University groups will keep their own electronics in a small box on a robot, and they'll drill it themselves. Design its removable top, which also carries the emergency stop button.

The box is 170 x 110 mm outside. Its walls are 4 mm thick and flush with the outside, and each has three tabs 4 mm high on its upper edge. On the short walls they're 15.5 mm long, at -31.4, 0 and 31.4 mm from the middle; on the long walls 24.1 mm, at -48.6, 0 and 48.6. Four posts with M4 threads stand at x = ±68, y = ±36 from the centre, their ends level with the foot of the tabs.

The stop button needs a 22.5 mm hole and has a 46 mm collar. People will hit it hard with a gloved hand. A lidar's lead also comes up through the top, at x = -33, y = -13. Whatever is inside has to stand some damp. 20 a year.

The groups must be able to drill this with a hand drill, so I use 4 mm plywood, cut by laser. It needs no tool of its own at 20 a year.

The panel covers the full 170 x 110 mm. Notches 4 mm deep in its edges take the walls' tabs, with 0.1 mm of play at each end, so the top finishes flush and keeps the walls in line. It isn't glued: four 4.5 mm holes over the posts let it come off with four screws.

The button sits at x = 55, y = -11, only 28 mm from a post, so a blow goes mostly into that post and not into the middle of a thin panel. The collar still clears the screw's head there.

The lead has a 20 mm hole. That hole is open, and rain can get in through it.

The model, in CadQuery:

```python
"""Box top."""

import cadquery as cq


def corners(x, y, about=(0, 0)):
    return [(about[0] + a * x, about[1] + b * y) for a in (-1, 1) for b in (-1, 1)]


CLEAR = {3: 3.4, 4: 4.5, 5: 5.5, 6: 6.6, 8: 9}  # clearance holes, ISO 273
BOX_W = 170
BOX_D = 110
PLY = 4
FINGERS = 7
BOX_SCREWS = corners(68, 36)
BOX_GLANDS = [(-33, -13), (-1, -13)]
STOP_AT = (55, -11)

width = BOX_W
height = BOX_D
holes = [(CLEAR[4], BOX_SCREWS), (20, BOX_GLANDS[:1]), (22.5, [STOP_AT])]

piece = (
    cq.Workplane("XY")
    .box(width, height, PLY, centered=(True, True, False))
    .faces(">Z")
    .workplane(origin=(0, 0, 0))
    .tag("top")
    .rarray(width - PLY, 2 * height / FINGERS, 2, FINGERS // 2)
    .rect(PLY, height / FINGERS)
    .cutThruAll()
    .workplaneFromTagged("top")
    .rarray(2 * width / FINGERS, height - PLY, FINGERS // 2, 2)
    .rect(width / FINGERS, PLY)
    .cutThruAll()
)
for d, points in holes:
    piece = piece.workplaneFromTagged("top").pushPoints(points).hole(d)

result = piece
```
